The arms of a small quadcopter are clamped in a sandwich. This part is its bottom layer and seats the screw heads.

- Datum: stack centre in plan; z = 0 on the flat underside of the metal brace above.
- M3 button-head screws (head 5.7 across, 1.65 high) pass upward at (±15.25, ±15.25), (-17.7, ±21.8), (-20.1, ±28.4), (20.3, ±20.1) and (25.4, ±24.9) mm.
- The last eight are 12 mm long, and their tips must end flush with a face at z = 10.
- Leave M3 clearance at (±10, ±10) for other boards.
- Under full thrust each arm's inner end presses down with 65 N near its stack screw.
- The ground is at z = -8.5; keep 4 mm free above it, heads included.
- Outdoor use, damp grass.
- 2,000 a year.

The part is a flat plate with holes, so it is milled from 3 mm T700 carbon laminate sheet. The brace above is anodised aluminium, and its coat keeps the carbon from corroding it in the damp. The screw heads bear on the carbon with no such coat, so the screws must be stainless; blackened steel would rust there.

The screw length fixes the head seats: 12 - 10 leaves 2 mm of plate under each head. The twelve screws' counterbores are therefore 1 mm deep, and 5.9 across for the 5.7 heads. The heads stand 0.65 proud, which leaves 4.8 mm to the ground.

If one head took the whole 65 N, its ring of 17.5 mm² would press with 3.7 MPa. The screw's own pull counts for more: tightened to 0.6 N·m, it is about 1,000 N. Together they make 61 MPa, still well under the 200 MPa or more that the laminate bears across its layers.

The outline has four lobes that run 4.5 mm past the outer screws, and is cut in to y = ±17 between the front and rear ones. A hexagonal window, 13 across its corners, takes weight out of the middle, where no screw pulls. The four holes at ±10 are 3.2 mm. Were they plain, an M3 button head under one of them would leave only 3.85 mm to the ground, 0.15 short. These four therefore have the same counterbores, 1 mm deep and 5.9 across, and a head there leaves 4.8 mm like the others.

CAD program (build123d, mm):

```python
"""Clamp plate. Here z = 0 is its underside, 3 below the brief's datum."""

import math
from build123d import *

FRONT_MOTOR, REAR_MOTOR = (-44.5, 93.7), (93.5, 89.2)
STACK = 15.25  # half of the 30.5 x 30.5 M3 stack pattern; each arm's centre line runs through one of its screws
SMALL_STACK = 10  # half of the 20 x 20 pattern
CLAMP_T = 3
HEAD_SINK, HEAD_SINK_D = 1, 5.9  # depth and diameter of the screw heads' counterbores
M3_CLEAR = 3.2
EAR = 19.5
ARM_SCREWS = (7, 14)  # along the arm from the stack screw
ROTORS = [("front left", (FRONT_MOTOR[0], -FRONT_MOTOR[1]), 1, 3.5), ("rear left", (REAR_MOTOR[0], -REAR_MOTOR[1]), -1, 41),
          ("front right", FRONT_MOTOR, -1, 85), ("rear right", REAR_MOTOR, 1, 111)]
SIDES = (-1, 1)
STACK_SCREWS = [(x * STACK, y * STACK) for x in SIDES for y in SIDES]


def outline(points, radius=0):
    """A flat face through the points, its corners rounded; a third number is that corner's own radius."""
    if sum(a[0] * b[1] - a[1] * b[0] for a, b in zip(points, points[1:] + points[:1])) < 0:
        points = points[::-1]
    spots, corners = [Vector(p[0], p[1]) for p in points], []
    for k, p in enumerate(spots):
        back, on = spots[k - 1] - p, spots[(k + 1) % len(spots)] - p
        half = math.radians(back.get_angle(on)) / 2
        cut = min((points[k][2] if len(points[k]) > 2 else radius) / math.tan(half), 0.48 * back.length, 0.48 * on.length)
        back, on = back.normalized(), on.normalized()
        corners.append((p + back * cut, p + (back + on).normalized() * cut * (1 - math.sin(half)) / math.cos(half), p + on * cut) if cut > 0.02 else (p,))
    with BuildSketch() as face:
        with BuildLine():
            for corner, following in zip(corners, corners[1:] + corners[:1]):
                if len(corner) == 3:
                    ThreePointArc(*corner)
                Line(corner[-1], following[0])
        make_face()
    return face.sketch


def both_sides(half):
    return half + [(p[0], -p[1], *p[2:]) for p in reversed(half)]


def at_height(points, z, flip=False):
    return [Pos(x, y, z) * Rot(X=180 * flip) for x, y in points]


def arm_place(motor):
    """The arm's own frame: its origin on the stack screw, x toward the motor."""
    x, y = (math.copysign(STACK, v) for v in motor)
    return Pos(x, y) * Rot(Z=math.degrees(math.atan2(motor[1] - y, motor[0] - x)))


def on_arm(motor, along, across=0):
    p = (arm_place(motor) * Pos(along, across)).position
    return p.X, p.Y


MOTORS = [rotor[1] for rotor in ROTORS]
ARM_HOLES = [on_arm(motor, along) for motor in MOTORS for along in ARM_SCREWS]
PRESS_NUTS = ARM_HOLES + STACK_SCREWS
SMALL_STACK_HOLES = [(x * SMALL_STACK, y * SMALL_STACK) for x in SIDES for y in SIDES]


def hexagon(across_corners, radius=1.1):
    return outline([(across_corners / 2 * math.cos(k * math.pi / 3), across_corners / 2 * math.sin(k * math.pi / 3)) for k in range(6)], radius)


tips = [on_arm(motor, EAR - 1, across) for motor in (FRONT_MOTOR, REAR_MOTOR) for across in (4.6, -4.6)]
half = [(-19.5, 11, 4), *tips[:2], (-10.5, 17, 4), (10, 17, 4), *tips[2:], (19.5, 11.5, 4)]
with BuildPart() as part:
    with BuildSketch():
        add(outline(both_sides(half), 3))
        add(hexagon(13, 2), mode=Mode.SUBTRACT)
    extrude(amount=CLAMP_T)
    with Locations(*at_height(PRESS_NUTS + SMALL_STACK_HOLES, 0, True)):
        CounterBoreHole(M3_CLEAR / 2, HEAD_SINK_D / 2, HEAD_SINK)

result = part.part
```
